A 100 kHz transformer carries up to 8.4 kV between its secondary windings and both its primary and its ferrite core. The windings are already wound; design the insulation that fills and surrounds them.

All on one axis, heights from the lower end:
- Sleeve round the core's leg: 29 mm outside, height 0 to 55.
- Primary on the sleeve: to 38 mm diameter, 5.5 to 49.5.
- Glass-epoxy spool: 42 mm bore, 60 mm outside, 0 to 52.5. The end at the highest voltage is the upper one.
- Three secondaries in its grooves: 46 to 58 mm diameter, 12 mm high, starting at 5.5, 21.5 and 37.5. Their starts leave through a slot 3 mm wide in the spool's flanges.
- Core window: 72 mm diameter, 56 mm high.

Air trapped in the field would discharge and erode the insulation. Winding tails must come out. Two go into each product, 800 a year.

Air is the enemy here, and it hides between wires, in the lead slot and between primary and spool. Only a liquid reaches all those places, so the jacket is epoxy poured round the finished windings under vacuum. It also locks sleeve, primary, spool and secondaries into one block.

The outside is a plain cylinder, 66 mm in diameter and 55 mm high, cast in a split mould because the secondary tails leave through its side. It leaves 3 mm all round in the core window and 1 mm in height, so the core halves can close. The bore is the sleeve itself.

Between primary and secondary lie 2 mm of resin and 2 mm of spool wall. At 8.4 kV the mean stress is 8.4 / 4 = 2.1 kV/mm. Outside the secondaries there are 4 mm of resin. The spool stops 2.5 mm short of the upper end, so resin closes over the end at the highest voltage.

The part in build123d (millimetres):

```python
"""Coil jacket."""

from build123d import *

def row(count, pitch):
    return [(i - (count - 1) / 2) * pitch for i in range(count)]


CORE_H = 39
CORE_BACK = 11
COIL_H = 2 * (CORE_H - CORE_BACK) - 1  # the halves close whatever the firing's scatter
FORMER_D = 29
PRIMARY_D = 38
PRIMARY_H = 44
PRIMARY_Z = (COIL_H - PRIMARY_H) / 2
BOBBIN_BORE, BOBBIN_ROOT, BOBBIN_D, SECONDARY_D, JACKET_D, SECTION_H, SECTION_PITCH = 42, 46, 60, 58, 66, 12, 16
BOBBIN_H = COIL_H - 2.5  # resin covers the end that is at the highest voltage
SECTIONS = [(COIL_H - SECTION_H) / 2 + z for z in row(3, SECTION_PITCH)]
LEAD_SLOT_W, LEAD_SLOT_DEPTH = 3, 6.5  # each section's sleeved start leaves through the flange under it
UP = (Align.CENTER, Align.CENTER, Align.MIN)


def ring(bore, d, height):
    with BuildPart() as part:
        Cylinder(d / 2, height, align=UP)
        Hole(bore / 2)
    return part.part


def make_primary():
    return ring(FORMER_D, PRIMARY_D, PRIMARY_H)


def make_secondary():
    return ring(BOBBIN_ROOT, SECONDARY_D, SECTION_H)


def make_bobbin():
    with BuildPart() as part:
        Cylinder(BOBBIN_D / 2, BOBBIN_H, align=UP)
        Hole(BOBBIN_BORE / 2)
        with BuildSketch(Plane.XZ):
            with Locations([(BOBBIN_ROOT / 2, z) for z in SECTIONS]):
                Rectangle(BOBBIN_D, SECTION_H, align=Align.MIN)
        revolve(axis=Axis.Z, mode=Mode.SUBTRACT)
        with Locations((-BOBBIN_D / 2, 0)):
            Box(2 * LEAD_SLOT_DEPTH, LEAD_SLOT_W, BOBBIN_H, align=UP, mode=Mode.SUBTRACT)
    return part.part


def windings():
    return [Pos(0, 0, PRIMARY_Z) * make_primary()] + [Pos(0, 0, z) * make_secondary() for z in SECTIONS]


inserts = [make_bobbin(), *windings()]
with BuildPart() as part:
    Cylinder(JACKET_D / 2, COIL_H, align=UP)
    Hole(FORMER_D / 2)
    add(inserts, mode=Mode.SUBTRACT)

result = part.part
```
